Upper hull of a pool robot: it carries the lid and the top cover with its handle, and passes the lifting load to the chassis. Datum: robot's middle, heights from the pool floor, y toward the handle end; mm.

- Chassis: joint at height 85, 285 wide, 358 long, 361.5 at the rims beside the lid; screw bosses at x ±146.2, y -128, 20, 140.
- Axle ears of 32 diameter at y ±104, height 81.5, and drive noses of 20.2 at y 53.8, height 78.9, cross the joint on both flanks.
- Lid and top cover: 262 wide, 2.5 thick, flush with the skin, ending at y 80; only the cover's handle hood runs on, over the skin, to y 125. Cover screws at (±122, -26), (±122, 30), (±70, 86); the cover's bosses there end at heights 205, 214 and 217.
- Lid pins: 3 diameter, y -171.8, height 107.
- Pump duct: 66 diameter at y 7.
- Hand room under the handle: ±50 wide, above height 210.
- Two electrode tangs, 5.1 × 2, at (±30, 90), height 210.
- Tracks run outside x ±144.5; inside their loops there is room to ±155.
- 130 N lift; sun, chlorine. 20,000 a year.

Sun and pool water on a large visible skin point to ASA, injection moulded with 2.5 mm walls and 1° of draft on the flanks.

Lid and top cover sink into a rebate 2.7 mm deep, over a 2 mm ledge. The cover stands on the floors of its screw cups; it and the shut lid clear the ledge by 0.2 mm, so their faces end flush. Inside the ledge the shell is open, and the lid end has no ledge. The hand well's floor reaches into this opening and is cut back on a 67.5 mm circle round the duct.

The lift comes in at six cups with 2 mm floors under the cover's screws. It leaves through six lugs, 11 mm wide and 3 mm thick, that reach into the track loops. If two lugs carried everything, each would see 65 N × 3.7 mm / 16.5 mm³ = 15 MPa.

Ribs under the nose hold the lid pins in 2.92 mm holes, a press fit. The lower edge is notched 0.3 mm clear of axle ears and drive noses. The hand well has a floor at 210, with two slots for the electrodes; the cups below them take resin round tang and lead.

The part in CadQuery (millimetres):

```python
"""Shell."""

import math
import cadquery as cq

DRAFT = 1.0
RIB_DRAFT = 0.6  # of ribs and core pins
WALL = 2.5  # covers
GAP = 0.3  # seams between covers
CLEAR = {2.2: 2.5, 2.9: 3.3, 3.5: 3.9, 4.2: 4.6}
BOSS = {2.2: 4.8, 2.9: 6.2, 3.5: 7.5, 4.2: 8.6}
SIDES = (1, -1)
AXLE_Y = 104
WALL_X = 142.5
WHEEL_R = 73.5
BELT = 4.3  # thickness of the track's belt
TRACK_RIB = 4.5
TRACK_R = WHEEL_R - 0.8
AXLE_Z = TRACK_R + BELT + TRACK_RIB
EAR_D = 32  # the chassis wall rises round each axle
MODULE = 1.5
RING_TEETH = 85
PINION_TEETH = 18
MESH_R = MODULE * (RING_TEETH - PINION_TEETH) / 2
MOTOR_ANGLE = 183  # about the driven axle
SPLIT = 85  # the shell meets the chassis
NOSE_R = 75
NOSE_RIM = 3.5  # the rims beside lid and bumper stand proud
FLOOR = 14
PIN_D = 3
PIVOT_PRESS = PIN_D - 0.08
SHELL_SCREWS = [(s * 146.2, y) for s in SIDES for y in (-128, 20, 140)]
CROWN = ((NOSE_R, 20), (138, 60), (340, 112))
BACK = ((600, 3.3), (55, 42), (620, 58))
NOSE_Y = AXLE_Y + NOSE_R
FLANK_X = 138.3
LID_HALF = 131
LEDGE_X = 126
LEDGE_JOIN = 165  # above this height the ledge reaches out to the flank
COVER_END = 80
HANDLE_HALF = 50
WELL_Z = 210
PUMP_Y = 7
OUTLET_R = 30
COVER_SCREWS = [(s * x, y, z) for s in SIDES for x, y, z in ((122, -26, 205), (122, 30, 214), (70, 86, 217))]
TAB_AT = (30, 90)
TAB_T = 2
TAB_SOCKET = 6
TAB_CUP = 15
HINGE = (-171.8, 107)
NOSE_D = 20.2


def tan(degrees):
    return math.tan(math.radians(degrees))


def polar(radius, degrees, centre=(0, 0)):
    return centre[0] + radius * math.cos(math.radians(degrees)), centre[1] + radius * math.sin(math.radians(degrees))


def hole(d, start, end, at=(0, 0), plane="XY"):
    return cq.Workplane(plane).workplane(offset=start).moveTo(*at).circle(d / 2).extrude(end - start)


def block(u, v, start, end, r=0, draft=DRAFT):
    """A pad, rib or pocket that spans u and v at its start and narrows by the draft toward its end."""
    (u0, u1), (v0, v1) = sorted(u), sorted(v)
    k = abs(end - start) * tan(draft)
    first = cq.Sketch().rect(u1 - u0, v1 - v0)
    last = cq.Sketch().rect(u1 - u0 - 2 * k, v1 - v0 - 2 * k)
    if r:
        first = first.vertices().fillet(r)
        last = last.vertices().fillet(r - k)
    return (
        cq.Workplane("XY", origin=((u0 + u1) / 2, (v0 + v1) / 2, start))
        .placeSketch(first, last.moved(cq.Location(cq.Vector(0, 0, end - start))))
        .loft(ruled=True)
    )


def box(x, y, z):
    return cq.Workplane("XY", origin=(x[0], y[0], z[0])).box(x[1] - x[0], y[1] - y[0], z[1] - z[0], centered=False)


def about(middle, width):
    return middle - width / 2, middle + width / 2


MOTOR_AT = polar(MESH_R, MOTOR_ANGLE, (AXLE_Y, AXLE_Z))


def on_arcs(arcs, angle, depth=0):
    """Distance from the middle and height of the point at that angle, depth under the skin."""
    y, z, last = NOSE_Y, SPLIT, 0
    for radius, end in arcs:
        centre = polar(-radius, last, (y, z))
        if angle <= end:
            return polar(radius - depth, angle, centre)
        (y, z), last = polar(radius, end, centre), end


def under_arcs(arcs, way, depth, half):
    def point(angle):
        y, z = on_arcs(arcs, angle, depth)
        return way * y, z

    ends = [0, *(end for _, end in arcs)]
    outline = cq.Workplane("YZ", origin=(-half, 0, 0)).moveTo(*point(0))
    for a, b in zip(ends, ends[1:]):
        outline = outline.threePointArc(point((a + b) / 2), point(b))
    return outline.lineTo(-way * 200, point(ends[-1])[1]).lineTo(-way * 200, SPLIT).close().extrude(2 * half)


def crown_body(depth=0, half=150):
    return under_arcs(CROWN, -1, depth, half)


def back_body(depth=0, half=160):
    return under_arcs(BACK, 1, depth, half)


def between_flanks(half, draft):
    top = half - 170 * tan(draft)
    return (
        cq.Workplane("XZ")
        .workplane(offset=-210)
        .polyline([(-half, SPLIT), (half, SPLIT), (top, SPLIT + 170), (-top, SPLIT + 170)])
        .close()
        .extrude(420)
    )


def wheel_arch(wall):
    """The flanks swell out to the chassis' width behind the tracks."""
    foot, lean = FLANK_X - 4.6, 0.8
    radius = WHEEL_R + BELT + (WALL_X - foot) * lean - 1.3 * wall
    end_radius = radius - 10 * lean
    return (
        cq.Workplane("YZ", origin=(foot, 0, AXLE_Z))
        .slot2D(2 * AXLE_Y + 2 * radius, 2 * radius)
        .workplane(offset=10)
        .slot2D(2 * AXLE_Y + 2 * end_radius, 2 * end_radius)
        .loft(ruled=True)
        .intersect(between_flanks(WALL_X - wall, RIB_DRAFT))
    )


def hand_well(wall=0):
    """The hollow under the handle."""
    return block(about(0, 2 * (HANDLE_HALF + 1 + wall)), (0, 170), WELL_Z - wall, 250, draft=-8)


def nose_rim(wall=0):
    """Its inner flank leans by 15 degrees."""
    radius, foot, deep = NOSE_R - wall, LID_HALF + 0.5 + 0.8 * wall, NOSE_RIM + 1.5
    return (
        cq.Workplane("XY", origin=(0, -AXLE_Y - NOSE_RIM, SPLIT))
        .polyline([(foot, 0), (foot, radius - deep), (foot + deep * tan(15), radius), (150, radius), (150, 0)])
        .close()
        .revolve(360, (0, 0, 0), (1, 0, 0))
        .intersect(box((0, 150), (-200, -AXLE_Y), (FLOOR + wall, 160)))
    )


def shell_body(wall=0):
    side_view = crown_body(wall).intersect(back_body(wall))
    flanks = between_flanks(FLANK_X - wall, DRAFT)
    body = side_view.intersect(flanks)
    if not wall:
        body = (
            body.edges()
            .filter(lambda e: e.Center().z > SPLIT + 1 and abs(e.Center().x) > LID_HALF)
            .fillet(3)
        )
    arch = wheel_arch(wall)
    rim = nose_rim(wall).intersect(arch.union(flanks))
    return (
        body.union(arch.intersect(side_view).mirror("YZ", union=True))
        .union(rim.mirror("YZ", union=True))
        .cut(hand_well(wall))
    )


def cover_rebate(grow=0, wider=0):
    """Where lid and top cover lie in the shell, wider above the ledge's join."""
    half, along, r = LID_HALF + GAP + grow, (-220, COVER_END + GAP + grow), 8 + grow
    rebate = block((-half, half), along, SPLIT - 1, LEDGE_JOIN if wider else 240, r=r, draft=0)
    if wider:
        rebate = rebate.union(block((-half - wider, half + wider), along, LEDGE_JOIN, 240, r=r, draft=0))
    return rebate.cut(crown_body(WALL + 0.2 + grow))


def shell_opening():
    top = block((-LEDGE_X, LEDGE_X), (-220, COVER_END - 3), SPLIT - 1, 240, r=4, draft=0)
    tongue = block(about(0, 2 * HANDLE_HALF + 14), (30, 120), SPLIT - 2, WELL_Z + 0.01, draft=0)
    front = block(about(0, 2 * (LID_HALF + GAP)), (-220, HINGE[0] + 14), SPLIT - 1, 240, draft=0)
    return top.cut(tongue).union(front).union(hole(2 * OUTLET_R + 7.5, 150, 240, (0, PUMP_Y)))


def screw_cup(x, y, z, wall=0):
    radius, length = (BOSS[3.5] + 0.6) / 2 + wall, 240 - z + wall
    end_radius = radius + length * tan(RIB_DRAFT if wall else DRAFT)
    return cq.Workplane(obj=cq.Solid.makeCone(radius, end_radius, length, cq.Vector(x, y, z - wall)))


def hinge_knuckle(x, foot):
    """A rib under the nose that carries a hinge pin."""
    return block(x, (-185, HINGE[0] + 7.7), 132, foot, draft=RIB_DRAFT)


def shell_notches(gap=GAP):
    """For the ears round the axles, and for the drive housings' noses."""
    notches = hole(NOSE_D + 2 * gap, WALL_X - 5, WALL_X + 1, MOTOR_AT, "YZ")
    for end in SIDES:
        notches = notches.union(hole(EAR_D + 2 * gap, WALL_X - 5, WALL_X + 1, (end * AXLE_Y, AXLE_Z), "YZ"))
    return notches.mirror("YZ", union=True)


def tab_cup(x, y):
    """It is filled with resin round an electrode's tang and its lead."""
    return block(about(x, 7), about(y, 4.4), WELL_Z - TAB_CUP, WELL_Z - TAB_SOCKET, r=1)


room = shell_body(WALL).cut(cover_rebate(2, WALL))
shell = shell_body().cut(room).cut(cover_rebate()).cut(shell_opening())

under_cover = shell_body(1).cut(cover_rebate(0.2))
for x, y, z in COVER_SCREWS:
    shell = (
        shell.union(screw_cup(x, y, z, 2).intersect(under_cover))
        .cut(screw_cup(x, y, z))
        .cut(hole(CLEAR[3.5], z - 3, z + 1, (x, y)))
    )

knuckle = hinge_knuckle((LID_HALF + GAP + 0.1, LID_HALF + 4.6), HINGE[1] - 8).intersect(
    crown_body(1).union(nose_rim(1))
)
pivot = hole(PIVOT_PRESS, LID_HALF - 1, WALL_X + 1, HINGE, "YZ")
shell = shell.union(knuckle.mirror("YZ", union=True)).cut(pivot.mirror("YZ", union=True))

for x, y in SHELL_SCREWS:  # lugs behind the wheels
    lug = block((math.copysign(WALL_X - 2, x), x + math.copysign(5, x)), about(y, 11), SPLIT, SPLIT + 3, r=1.5)
    shell = shell.union(lug).cut(hole(CLEAR[3.5], SPLIT, SPLIT + 3, (x, y)))
shell = shell.cut(shell_notches())

for s in SIDES:
    x, y = s * TAB_AT[0], TAB_AT[1]
    shell = (
        shell.union(block(about(x, 10.4), about(y, 7.8), WELL_Z - 1, WELL_Z - TAB_CUP, r=2))
        .cut(block(about(x, 5.15), about(y, TAB_T + 0.05), WELL_Z, WELL_Z - TAB_SOCKET, draft=-RIB_DRAFT))
        .cut(tab_cup(x, y))
    )

result = shell
```
